Design the body of a robotic mower's drive wheel. Depths are measured inward from the middle of its outer face.

It sits on a 12 mm shaft that ends at depth 8 and has an M6 thread in its end. A 4 x 24 mm pin crosses the shaft at depth 20.5 and brings the torque, 5.3 N m at most. An M6 cap screw with an 18 mm washer holds the wheel on. Behind the hub, the four fixed screw heads of the bearing housing reach out to depth 24, at radii from 12.5 to 19.5 mm.

A rubber tread is stretched over a seat 183 mm across, from depth 3 to 36. It has ten slots, 4.2 mm wide at depth 3 and 3.2 mm at depth 36, to stop it creeping. A flat ring, with its face at depth 37.7, clamps the tread's inner lip with five 4.2 mm thread-forming screws on a radius of 79 mm. Round each screw this face has a recess 0.8 mm deep, 8.8 mm across at its mouth and 8.4 mm at its floor.

The wheel carries 33 N at rest and about 100 N over bumps, in wet grass. We need 12,000 a year.

Torque enters through a steel pin, so I check the plastic there first. The pin bears on 6 mm at each side, at a mean radius of 9 mm: 5.3/0.018 = 294 N, or 49 N/mm. The pin is round and the slot's sides are flat, so they touch on a line: with a modulus of 6 GPa the pressure starts near 230 MPa, and the pin dents the plastic. A dent 1.5 mm wide brings it down to 294/(6 x 1.5) = 33 MPa, which glass-filled polypropylene carries. That dent is 0.15 mm deep, so the wheel may get 0.3 mm of play at the pin, about 2°, when the drive reverses. The material moulds in a plain two-part tool.

The pin's slot is open toward the mower, so the wheel pushes straight on. A recess 29 mm across and 5.5 mm deep takes the washer and most of the screw's head, and leaves a 2.5 mm floor, clamped between washer and shaft end.

The face is 3 mm thick and 188 mm across, so it overhangs the seat and stops the tread on the outside. Five pockets, 6 mm deep with 3 mm behind them, and five ribs between them stiffen it. Ten keys, 1.5 mm high at the face, hold the tread round the rim. The five screw bosses end 0.8 mm beyond the ring's face, so that they also centre the ring. A circle of 32 small holes runs round the face.

The part in build123d (millimetres):

```python
"""Wheel disc. Its origin is the middle of its outer face; z points outward, so depths are negative."""

import math
from build123d import *

WALL = 3
PILOT = 3.3
BOSS_D = 8.6
WHEEL_Y = 222
DISC_R = 94
RIM_R = 91.5
WHEEL_WIDTH = 38
POCKETS, POCKET_AT, POCKET_R, POCKET_REACH, POCKET_DEPTH = 5, 66, 32, 80, 6
DISC_HOLES, DISC_HOLE_R, DISC_HOLE_D, RECESS_D, RECESS_DEPTH = 32, 86, 2.2, 29, 5.5
LUG_PHASE = 1.5
WHEEL_KEYS = 10
RETAINER_SCREW_R = 79
RETAINER_SQUEEZE = 0.3
RETAINER_SEAT = 0.8
GEARBOX_Y = 142
SHAFT_D = 12
SHAFT_END = 72
CROSS_PIN_AT = 59.5


def slope(degrees):
    return math.tan(math.radians(degrees))


def cone(at, d, height, draft=1.0):
    """A boss or pin on the point at, d across there, which narrows by its draft; a negative height points down."""
    return Solid.make_cone(d / 2, d / 2 - abs(height) * slope(draft), abs(height), Plane(at, z_dir=(0, 0, math.copysign(1, height))))


def prism(face, z0, z1, draft=0.0):
    """A flat face drawn from z0 to z1; it narrows on its way by the draft."""
    face = Pos(0, 0, z0 - face.center().Z) * (face.face() if not isinstance(face, Face) else face)
    return extrude(face, abs(z1 - z0), dir=(0, 0, math.copysign(1, z1 - z0)), taper=draft, mode=Mode.PRIVATE).solid()


def panel(x0, x1, y0, y1, radius=0.0):
    face = Face(Wire.make_polygon([(x0, y0), (x1, y0), (x1, y1), (x0, y1)]))
    return face.fillet_2d(radius, face.vertices()) if radius else face


def bore(at, way, d, depth):
    return Solid.make_cylinder(d / 2, depth, Plane(at, z_dir=way))


def turned(*points):
    """The solid of a profile of (radius, z) about the z axis."""
    return Solid.revolve(Face(Wire.make_polygon([(r, 0, z) for r, z in points])), 360, Axis.Z)


def polar(radius, degrees, x=0.0):
    return x + radius * math.cos(math.radians(degrees)), radius * math.sin(math.radians(degrees))


def wheel_pocket(grow):
    """A pocket in the wheel's face, made larger by grow."""
    rims = []
    for z, lean in ((0.5, -0.25), (-POCKET_DEPTH - grow, 3 + grow / 2)):
        d = grow * 1.1 - lean
        shape = Face(Wire.make_circle(POCKET_R + d)).moved(Pos(POCKET_AT, 0)) & Face(Wire.make_circle(POCKET_REACH + d))
        shape = shape.face()
        rims.append(Pos(0, 0, z) * shape.fillet_2d(1.5 + grow, [v for v in shape.vertices() if abs(v.Y) > 1]).outer_wire())
    return Solid.make_loft(rims, ruled=True)


def rim_keys(root, grow=0.0):
    """The keys on the rim, or their slots in the tread, from the radius root outward."""
    key = Solid.make_loft([Pos(0, 0, z) * panel(root, RIM_R + high + grow, -half - grow, half + grow).outer_wire() for z, high, half in ((-WALL, 1.5, 2), (2 - WHEEL_WIDTH, 1, 1.5))], ruled=True)
    return [Rot(0, 0, 360 * (k + 0.5) / WHEEL_KEYS) * key for k in range(WHEEL_KEYS)]


RETAINER_Z = RETAINER_SQUEEZE - WHEEL_WIDTH
RETAINER_SCREWS = [polar(RETAINER_SCREW_R, 360 * (k + 0.5) / POCKETS) for k in range(POCKETS)]

end, shaft_end = 2 - WHEEL_WIDTH, GEARBOX_Y + SHAFT_END - WHEEL_Y
hub_end = GEARBOX_Y + CROSS_PIN_AT - 2.5 - WHEEL_Y
turns = [Rot(0, 0, 360 * k / POCKETS) for k in range(POCKETS)]
with BuildPart() as disc:
    add(turned((0, 0), (DISC_R, 0), (DISC_R, -WALL), (RIM_R, -WALL), (RIM_R - 0.4, end), (RIM_R - 2.5, end), (RIM_R - 3, -WALL), (0, -WALL)))
    fillet(disc.edges().group_by(Axis.Z)[-1], 1.5)
    add(rim_keys(RIM_R - 1.5))
    add([turn * wheel_pocket(WALL).split(Plane.XY.offset(-1), Keep.BOTTOM) for turn in turns])
    add(turned((0, -1), (RECESS_D / 2 + 2.8, -1), (RECESS_D / 2 - 0.3, shaft_end), (0, shaft_end)))
    add([cone((0, 0, shaft_end), SHAFT_D + 7.5, hub_end - shaft_end, 0.7), prism(panel(-15.5, 15.5, -5.2, 5.2, 3), -WALL, hub_end, 0.7)])
    spoke = Solid.make_loft([Pos(0, 0, z) * panel(8, RIM_R - 1.5, -t, t).outer_wire() for z, t in ((-WALL, 1), (-17, 0.75))], ruled=True)
    add([turn * Rot(0, 0, 180 / POCKETS) * spoke for turn in turns])
    add([cone((x, y, -WALL), BOSS_D, RETAINER_Z - RETAINER_SEAT + WALL, 0.5) for x, y in RETAINER_SCREWS])
    add([cone((x, y, RETAINER_Z - RETAINER_SEAT), PILOT + 0.1, RETAINER_SEAT - RETAINER_Z - WALL - 1, 0.5) for x, y in RETAINER_SCREWS], mode=Mode.SUBTRACT)
    add([turn * wheel_pocket(0) for turn in turns], mode=Mode.SUBTRACT)
    add(turned((0, 0), (RECESS_D / 2, 0), (RECESS_D / 2 - 2.5, -RECESS_DEPTH), (0, -RECESS_DEPTH)), mode=Mode.SUBTRACT)
    fillet([edge for wire in disc.faces().sort_by(Axis.Z)[-1].inner_wires() for edge in wire.edges()], 2)
    add([cone((0, 0, shaft_end), SHAFT_D + 0.1, -30, -0.5), prism(panel(-12.4, 12.4, -1.9, 1.9), shaft_end, hub_end, -0.5)], mode=Mode.SUBTRACT)  # for the shaft and its cross pin
    add(bore((0, 0, 0), (0, 0, -1), 6.6, -shaft_end), mode=Mode.SUBTRACT)
    with BuildSketch():
        with PolarLocations(DISC_HOLE_R, DISC_HOLES, LUG_PHASE):
            Circle(DISC_HOLE_D / 2)
    extrude(amount=-WALL, mode=Mode.SUBTRACT)

result = disc.part
```
